A centrifuge's front panel has four push keys, two on each side of the middle, 12,000 a year in all. One design should serve all four places.
- Housing wall: 2.5 mm thick, flat, tilted 21.6° from square to the direction of pressing, and mirrored between left and right. Each hole is 9.6 mm wide, along the direction of pressing.
- Round the hole lies a printed film, 0.3 mm thick, with a 10.6 mm opening.
- Behind it stands a tactile switch with a 3.5 mm button, its top 7 mm behind the wall's outer face. It travels 0.25 mm at about 3.5 N.
- The key goes in from behind, can't fall out, and must not turn in its hole.
- Used with gloves and wiped clean.

A round key can be turned to suit either side, so one ABS moulding fits all four holes. Only its face and flange are slanted, by the wall's own 21.6°.

The flange is 1.2 mm thick and 11.6 mm across, wider than the hole, and stays behind the wall with 0.3 mm of play. Because it's slanted, it also meets the wall after a slight turn, which keeps the face lined up with the panel.

The cap is 9.1 mm across and widens slightly inward as draft, leaving about 0.25 mm all round in the hole. Its gently domed face stands 1.7 mm above the wall, clear of the film, so a gloved finger finds it. Inside it's hollow, with walls of about 1.4 mm, so the face doesn't sink round its edge. A 2.6 mm stem in the middle reaches back 7 mm and rests on the switch's button. As drawn the stem is solid and about 2.8 mm thick at its root, against 1.7 mm for the face, so a sink mark is likely to show in the middle. Before the mould is made, the stem needs a core hole from its rear end, 1.4 mm wide and 7 mm deep, which leaves it walls of 0.6 mm.

The model, in build123d:

```python
"""Key."""

from math import acos, cos, degrees, radians, tan
from build123d import *

WALL = 2.5
SEAT_AT = (33, -113.2, 64)
SEAT_NORMAL = (0.255, -0.93, 0.265)
KEY_D = 9.2
KEY_PROUD = 1.7
KEY_STEM = 7
CUT, KEEP = Mode.SUBTRACT, Mode.INTERSECT
SEAT = Plane(SEAT_AT, (-SEAT_NORMAL[1], SEAT_NORMAL[0], 0), SEAT_NORMAL)
KEY_SLANT = degrees(acos(-SEAT.z_dir.Y))
DRAFT = tan(radians(1))


def turned(points, rounds=()):
    """A body of revolution about z from (r, z) corners; rounds: (corner's number, radius)."""
    with BuildPart() as body:
        with BuildSketch(Plane.XZ) as profile:
            Polygon(*points, align=None)
            for k, radius in rounds:
                fillet(profile.vertices().sort_by_distance(points[k])[0], radius)
        revolve(axis=Axis.Z)
    return body.part


def taper(d, z0, z1):
    """A boss or core pin of diameter d at z0, which widens toward z1 by its draft."""
    wide = d / 2 + 0.6 * DRAFT * abs(z1 - z0)
    return turned([(0, z0), (d / 2, z0), (wide, z1), (0, z1)])


def block(x0, x1, y0, y1, z0, z1):
    return Solid.make_box(x1 - x0, y1 - y0, z1 - z0, Plane((x0, y0, z0)))


def above(plane, offset=0):
    return plane * block(-250, 250, -250, 250, offset, 250)


KEY_FLANGE, FLANGE_T = -WALL / cos(radians(KEY_SLANT)) - 0.3, 1.2


def key_face(z):
    return Plane(Location((0, 0, z), (0, KEY_SLANT, 0)))


with BuildPart() as key:
    add(taper(KEY_D - 0.1, 5, -7))
    with Locations(key_face(KEY_PROUD) * Pos(0, 0, -20) * Rot(90, 0, 0)):
        Sphere(20, mode=KEEP)
    add(Solid.make_cylinder(KEY_D / 2 + FLANGE_T, 20, Plane.XY.offset(-10)) - above(key_face(KEY_FLANGE)))
    add(above(key_face(KEY_FLANGE - FLANGE_T)), mode=KEEP)
    add(taper(KEY_D - 2.8, 5, -8) - above(key_face(KEY_PROUD - 1.8)), mode=CUT)
    add(taper(2.6, -KEY_STEM, KEY_PROUD - 1))

result = key.part
```
